- Core of a flooded thruster motor: carries the stator outside and the shaft's bushes inside.
- Datum: the outer face, which bears in a round pocket 30.4 across. Depths run from there towards the propeller.
- Two M3 screws come through the pocket's floor, 11 either side of the axis.
- Stator: bore 10, iron from depth 9 to 25. Its windings stand 1.8 proud of the iron, from radius 6.9 outward.
- A potted cable post, up to 5.6 wide, rises from the stator at radius 11, square to the screws. Beyond the outer face it turns outward in an elbow, to radius 16.
- The rotor's open rim turns at depth 7, radius 16.4 to 17.5.
- A flanged bush at each end needs a 7 H7 seat, the far one at depth 26.
- 56 N of thrust either way, 0.6 N m peak. Sea water.
- 200 a year, five per vehicle.

Both bushes must be in line, so one 7 H7 bore runs the full 26 mm and is finished in one setting. That makes it a turned part, in 6061-T6.

The stator slides onto a 9.96 mm shank and is bonded. The peak torque puts 0.6 N m / 5 mm = 120 N on about 500 mm² of adhesive, or 0.24 MPa. A shoulder 13 across stops the iron at depth 9, inside the windings. It also holds the flange 2.2 mm clear of them, and 2 clear of the rotor's rim.

The flange is 30 across and 5 thick, enough for M3 threads tapped right through. A 6.35 mm slot, open at the edge, lets the cable post pass as the stator is pushed on.

Hard anodising protects it from the sea, next to stainless steel. A coat 0.05 mm thick stands 0.025 proud of the cut face. Left out of account, it would close the bore by 0.05, against H7's 0.015, and swell the shank to 10.01, too big for the stator. So 7 H7 and 9.96 are sizes after coating: the bore is cut 0.05 over, the shank 0.05 under, and the M3 threads are tapped 0.1 oversize. The bore's edges are broken so the bushes start straight.

CAD program (FreeCAD, mm):

```python
"""Bearing tube.

z = 0 is the middle of the stator's iron. The outer face, the brief's datum, is at z = 17, and the propeller lies towards -z.
"""

import FreeCAD as App
import Part
from FreeCAD import Vector

EDGE = 0.4
MOUNT_R = 15
MOUNT_FROM = 12
MOUNT_TO = 17
MOUNT_SCREW_R = 11
MOUNT_SCREW_D = 3
TUBE_R = 5
TUBE_END = -9
BUSH_R = 3.5
STACK = 16
LEAD_SLOT = 6.35
Z = Vector(0, 0, 1)


BEARING_TUBE_SECTION = [(BUSH_R, TUBE_END + 0.3), (BUSH_R + 0.3, TUBE_END), (TUBE_R - 0.32, TUBE_END), (TUBE_R - 0.02, TUBE_END + 0.3),
                        (TUBE_R - 0.02, STACK / 2), (TUBE_R + 1.5, STACK / 2), (TUBE_R + 1.5, MOUNT_FROM),
                        (MOUNT_R - 0.3, MOUNT_FROM), (MOUNT_R, MOUNT_FROM + 0.3), (MOUNT_R, MOUNT_TO - EDGE),
                        (MOUNT_R - EDGE, MOUNT_TO), (BUSH_R + 0.3, MOUNT_TO), (BUSH_R, MOUNT_TO - 0.3)]

points = [Vector(r, 0, z) for r, z in BEARING_TUBE_SECTION]
section = Part.Face(Part.makePolygon(points + points[:1]))
tube = section.revolve(Vector(0, 0, 0), Z, 360)

# slot for the stator's lead
r = LEAD_SLOT / 2
x1, x2 = MOUNT_SCREW_R, MOUNT_SCREW_R + 10
slot = Part.Wire([
    Part.LineSegment(Vector(x1, -r, MOUNT_FROM), Vector(x2, -r, MOUNT_FROM)).toShape(),
    Part.Arc(Vector(x2, -r, MOUNT_FROM), Vector(x2 + r, 0, MOUNT_FROM), Vector(x2, r, MOUNT_FROM)).toShape(),
    Part.LineSegment(Vector(x2, r, MOUNT_FROM), Vector(x1, r, MOUNT_FROM)).toShape(),
    Part.Arc(Vector(x1, r, MOUNT_FROM), Vector(x1 - r, 0, MOUNT_FROM), Vector(x1, -r, MOUNT_FROM)).toShape(),
])
tube = tube.cut(Part.Face(slot).extrude(Z * (MOUNT_TO - MOUNT_FROM)))

# tapped holes through the mount, at thread size
for side in (1, -1):
    tube = tube.cut(Part.makeCylinder(MOUNT_SCREW_D / 2, MOUNT_TO - MOUNT_FROM + 2,
                                      Vector(0, side * MOUNT_SCREW_R, MOUNT_FROM - 1)))

result = tube
Part.show(result)
```
